Around a robot's round load plate runs a skirt that hides the gear teeth below and takes knocks from rack feet. The plate is aluminium, 692 mm in diameter and 10 mm thick, and its top face is the datum. A sheet ring of 686 mm diameter, which does not turn, closes the gear room from below with its underside 52 mm down; the skirt must reach past it and turn round it without touching. The body's deck lies 80 mm down when the lift is lowered, and 25 mm must stay open above it so that no finger is crushed (ISO 13854). The rack's weight does not pass through the skirt, hands do touch it, and 300 are built a year.

Two neighbours leave a narrow choice of height. The skirt must pass 52 mm to cover the gear room, and may not pass 80 − 25 = 55 mm. It is 55 mm high, flush with the plate's top.

It is a laser-cut strip of 4 mm aluminium 5052, rolled and seam welded. This alloy rolls and welds well, and it joins the aluminium plate by weld stitches from below. Turning the hoop from solid would waste almost the whole blank.

The inside diameter is 692 mm, so it fits round the plate, and the outside is 700. That leaves 3 mm to the sheet ring, which takes up what rolling and welding leave out of round. The plate itself trues the upper edge.

The edges are chamfered by 0.4 mm for the hands that meet them, and the outside is left bare.

CAD program (CadQuery, mm):

```python
"""Rim. Its lower edge lies on z = 0, and the plate's top face, the datum, at z = 55; RIM_Z and TOP_Z are heights over the ground with the lift down."""

import cadquery as cq

EDGE_BREAK = 0.4  # on cut edges that a hand meets
RING_R = 350
RIM_T = 4
RIM_Z = 285
TOP_Z = 340

rim = (
    cq.Workplane("XY")
    .circle(RING_R)
    .circle(RING_R - RIM_T)
    .extrude(TOP_Z - RIM_Z)
    .edges("%CIRCLE")
    .chamfer(EDGE_BREAK)
)

result = rim
```
